When the pool robot is lifted out, its flooded body must empty through windows in both long sides. While the pump runs, the same windows must stay shut against about 1 kPa of suction from inside. Design the closure for one side.

Heights count from the roller axes. The wall leans outward going up, from 104 mm off the body's middle at height 14 to 143 mm at height 58, where it turns steeper. Four windows, each 44 mm wide, stand at 52 mm pitch between heights 23 and 43. Above them, at height 52, seven horizontal 4 mm holes at 30 mm pitch are free for your use. Measured along a hole, the wall is 3.9 to 5.1 mm thick. Outside, along all four windows, turns a roller brush of 96 mm diameter. Its axis lies 165 mm off the body's middle at height 0, so it passes 6.9 mm from the wall at about height 36. The water is chlorinated. We need 12,000 a year.

Suction should close the flap and gravity should open it, so it lies on the outside. The wall overhangs, and in air a soft flap hangs away from it and lets the water go. Shut, the flap clears the brush by 5.4 mm. Open, it comes to rest on the brush with its lower edge about 9 mm off the wall, and the water runs out beneath.

One TPE moulding covers all four windows. It is 216 mm long, 8 mm past the outer windows at each end, and reaches 4 mm below them. At about 1.5 mm thick it bends easily under its row of studs. The upper edge follows the wall round its corner and ends 3 mm above it.

Seven moulded studs replace screws. Each has a 4 mm shank and a 5.4 mm barb whose shoulder lies 7.5 mm behind the wall's outer face. The 5.1 mm at the thickest place is not enough: the wall's inside slants, and at the barb's lower edge it lies another 2.4 mm back, so the shoulder only just clears it there. The barb tapers over 12 mm to about 2.5 mm, so it starts easily in its hole. TPE is soft enough for the barbs to strip off the mould's core.

The part in build123d (millimetres):

```python
"""Drain flap."""

import math
from functools import cache
from build123d import *

DRAFT = 1
SKIRT = (104, 14)
LIP = (143, 58)
KNEE = (158, 99)
DRAIN_Z = (23, 43)
FLAP_HALF, STUD_Z, STUD_PITCH, STUD_D, STUDS = 108, 52, 30, 4, 7
YZ = Plane.YZ
XZ = Plane.XZ


def slope(degrees):
    return math.tan(math.radians(degrees))


def outline(points, inset=0):
    """A face through anticlockwise corners (x, y, radius). inset moves all sides inward, or each by its own amount."""
    count = len(points)
    insets = inset if isinstance(inset, list) else [inset] * count
    corners = [Vector(*p[:2]) for p in points]
    ways = [(corners[(k + 1) % count] - corners[k]).normalized() for k in range(count)]
    bends = []
    for k, p in enumerate(points):
        a, b = ways[k - 1], ways[k]
        sine = a.cross(b).Z
        at = corners[k] + (b * insets[k - 1] - a * insets[k]) / sine
        r = max(p[2] - math.copysign(1, sine) * (insets[k - 1] + insets[k]) / 2, 0.3) if len(p) > 2 and p[2] else 0
        half = math.acos(a.dot(b)) / 2
        bends.append((at - a * r * math.tan(half), at + (b - a).normalized() * r * (1 / math.cos(half) - 1), at + b * r * math.tan(half), r))
    edges = []
    for k, (start, middle, end, r) in enumerate(bends):
        if r:
            edges.append(Edge.make_three_point_arc(start, middle, end))
        edges.append(Edge.make_line(end, bends[(k + 1) % count][0]))
    return Face(Wire(edges))


def prism(points, plane, start, end, draft=DRAFT, inset=0):
    """An outline drawn from start to end along the plane's normal; it narrows toward end by the draft."""
    sketches = [plane.offset(at) * outline(points, inset + abs(at - start) * slope(draft)) for at in (start, end)]
    with BuildPart() as feature:
        if draft:
            loft(sketches, ruled=True)
        else:
            extrude(sketches[0], amount=end - start, dir=plane.z_dir)
    return feature.solid()


def pegs(plane, places, d, start, end, draft=DRAFT):
    """Round bosses or holes of diameter d at start."""
    frames = [Plane(plane.from_local_coords((*p, start)), x_dir=plane.x_dir, z_dir=plane.z_dir * math.copysign(1, end - start)) for p in places]
    high = abs(end - start)
    return [Solid.make_cone(d / 2, d / 2 - high * slope(draft), high, f) if draft else Solid.make_cylinder(d / 2, high, f) for f in frames]


def row(count, pitch):
    return [(k - (count - 1) / 2) * pitch for k in range(count)]


def wall_y(z):
    """The shell's outside at a height between skirt and knee."""
    a, b = (SKIRT, LIP) if z < LIP[1] else (LIP, KNEE)
    return a[0] + (z - a[1]) * (b[0] - a[0]) / (b[1] - a[1])


@cache
def make_drain_flap():
    low, high = DRAIN_Z[0] - 4, LIP[1] + 3
    studs = [(x, STUD_Z) for x in row(STUDS, STUD_PITCH)]
    inside = -(wall_y(STUD_Z) - 7.5)
    with BuildPart() as part:
        add(prism([(wall_y(low), low), (wall_y(low) + 2, low), (LIP[0] + 1.6, LIP[1] - 0.6, 5), (wall_y(high) + 1.6, high), (wall_y(high), high), (*LIP, 5)], YZ, -FLAP_HALF, FLAP_HALF, 0))
        add(pegs(XZ, studs, STUD_D, -wall_y(STUD_Z) - 2, inside, 0) + pegs(XZ, studs, STUD_D + 1.4, inside, inside + 12, 7))
    return part.part


result = make_drain_flap()
```
